- Stops a quadcopter's battery from sliding out of its loop, yet lets a hand push it in and pull it out.
- Datum: floor of a bed in the deck, 15.3 × 7.9 mm, with walls 2.3 mm high on all four sides.
- The loop's roof is 9.7 mm above that floor. The battery lies between, 18 mm wide and 6.4 to 7 mm thick, and must be pressed against the roof.
- It enters from the rear, along the bed's 7.9 mm side, hundreds of times.
- It may stay in place for weeks, and the grip must not go flat.
- One per craft, 40 a year.

Pressed to the roof, a 7 mm battery leaves 2.7 mm over the floor and a 6.4 mm one leaves 3.3 mm. A printed spring would have little height to work in; soft foam covers both. At 4 mm thick it is squeezed by 1.3 mm or 0.7 mm, a third or a sixth of its height. I choose microcellular urethane, which takes little set.

The block is 15 × 7.6 mm, 0.3 mm less than its bed each way, so the walls take the push and pull of the battery. Adhesive on one side keeps it down.

A square rear edge would stand in the battery's way and be rolled up. So that edge is buffed to a 30 degree ramp, starting 2.5 mm above the floor, which is 0.2 mm below a 7 mm battery. The outline is laser-cut from sheet.

CAD program (OpenSCAD, mm):

```openscad
// Cell grip.

$fn = 96;

eps = 0.01;

grip_w = 15;
grip_l = 7.6;
grip_t = 4;  // soft urethane foam, squeezed 1.3 by the cell and 0.7 by one 6.4 thick
grip_edge_t = 2.5;
grip_ramp = 30;  // its bevelled rear edge lies under the cell's way
pad_r = 1;

module foam_pad(wide, long, thick) {
    linear_extrude(thick)
        offset(r = pad_r)
            square([wide - 2 * pad_r, long - 2 * pad_r], center = true);
}

difference() {
    foam_pad(grip_w, grip_l, grip_t);
    translate([0, grip_l / 2, grip_edge_t])
        rotate([-grip_ramp, 0, 0])
            translate([-grip_w / 2 - eps, -grip_l / 2, 0])
                cube([grip_w + 2 * eps, grip_l, grip_t]);
}
```
